Three of these in a row slow a toy's motor by 3 to 1 each, so 300,000 are needed a year, and all three must be the same piece. Each turns freely on a fixed 2 mm steel pin, 9 mm from the next, between bosses 5.6 mm apart; each sits 2.7 mm further along its pin than the one that it drives, the first is driven by a 9-tooth pinion of module 0.5 that turns at up to 9,400 rpm, and the last drives a 27-tooth wheel 4.4 mm wide, which begins 1.4 mm before the gear's own end. A clutch limits that last wheel to 0.06 N m; the gears are greased and run indoors.

Nine and 27 teeth of module 0.5 give both the ratio and the 9 mm centres: 0.5 · 36/2 = 9. I put both on one moulding in nylon, which runs greased on the steel pin.

The last gear is loaded most. At the driven wheel's pitch radius of 6.75 mm, 0.06 N m is a tooth force of 9 N. So the pinion is the long part, 3.2 mm, and the wheel, which sees a third of that force, is 2 mm. Together they make 5.2 mm and leave 0.4 mm of end play. With the 2.7 mm step, each wheel lies fully within the pinion that drives it.

A plain 9-tooth pinion would be undercut at its roots. Its profile is shifted out by 0.35 module and the wheel's in by the same, which keeps the centres. The root is then 3.55 mm across, and leaves 0.7 mm of wall round the 2.1 mm bore.

The part in CadQuery (millimetres):

```python
"""Stepped gear."""

import math
import cadquery as cq

GEAR_RUN = 0.1  # play of the gears on their pins; the bores are formed on ground core pins
LEAD = 0.3  # lead-in chamfers
PIN_D = 2
MODULE, PINION_TEETH, WHEEL_TEETH, SHIFT, BACKLASH = 0.5, 9, 27, 0.35, 0.1  # four stages of 3 to 1
PINION_ADDENDUM, WHEEL_ADDENDUM = 0.95, 1.1  # in modules: a pair of teeth stays in mesh when all play is taken up
CENTRES = MODULE * (PINION_TEETH + WHEEL_TEETH) / 2
GEAR_W = 2
GEAR_L = 5.2


def polar(r, degrees):
    return r * math.cos(math.radians(degrees)), r * math.sin(math.radians(degrees))


def teeth(level, count, shift, tip, root):
    """An involute gear's outline at a level, with a tooth along X."""
    pitch, pressure = MODULE * count / 2, math.radians(20)
    base, involute = pitch * math.cos(pressure), lambda a: math.tan(a) - a
    half = (MODULE * (math.pi / 2 + 2 * shift * math.tan(pressure)) - BACKLASH / 2) / (2 * pitch) + involute(pressure)

    def at(r, side, tooth):
        angle = math.degrees(half - involute(math.acos(min(base / r, 1))))
        return polar(r, 360 * tooth / count + side * angle)

    middle = (base + tip) / 2
    outline = cq.Workplane("XY", origin=(0, 0, level)).moveTo(*at(root, -1, 0))
    for k in range(count):
        if k:
            outline = outline.lineTo(*at(root, -1, k))
        outline = (
            outline.lineTo(*at(base, -1, k))
            .threePointArc(at(middle, -1, k), at(tip, -1, k))
            .lineTo(*at(tip, 1, k))
            .threePointArc(at(middle, 1, k), at(base, 1, k))
            .lineTo(*at(root, 1, k))
        )
    return outline.close()


PINION_TIP, WHEEL_TIP = MODULE * (PINION_TEETH / 2 + PINION_ADDENDUM + SHIFT), MODULE * (WHEEL_TEETH / 2 + WHEEL_ADDENDUM - SHIFT)

pinion = teeth(0, PINION_TEETH, SHIFT, PINION_TIP, CENTRES - WHEEL_TIP - 0.1).extrude(GEAR_L - GEAR_W)
wheel = teeth(GEAR_L - GEAR_W, WHEEL_TEETH, -SHIFT, WHEEL_TIP, CENTRES - PINION_TIP - 0.2).extrude(GEAR_W)

result = (
    pinion.union(wheel)
    .faces(">Z")
    .workplane(origin=(0, 0, 0))
    .hole(PIN_D + GEAR_RUN)
    # the lead-ins at both ends of the bore
    .edges(cq.selectors.BoxSelector((-0.5, -0.5, -1), (0.5, 0.5, GEAR_L + 1)))
    .chamfer(LEAD - 0.005)
)
```
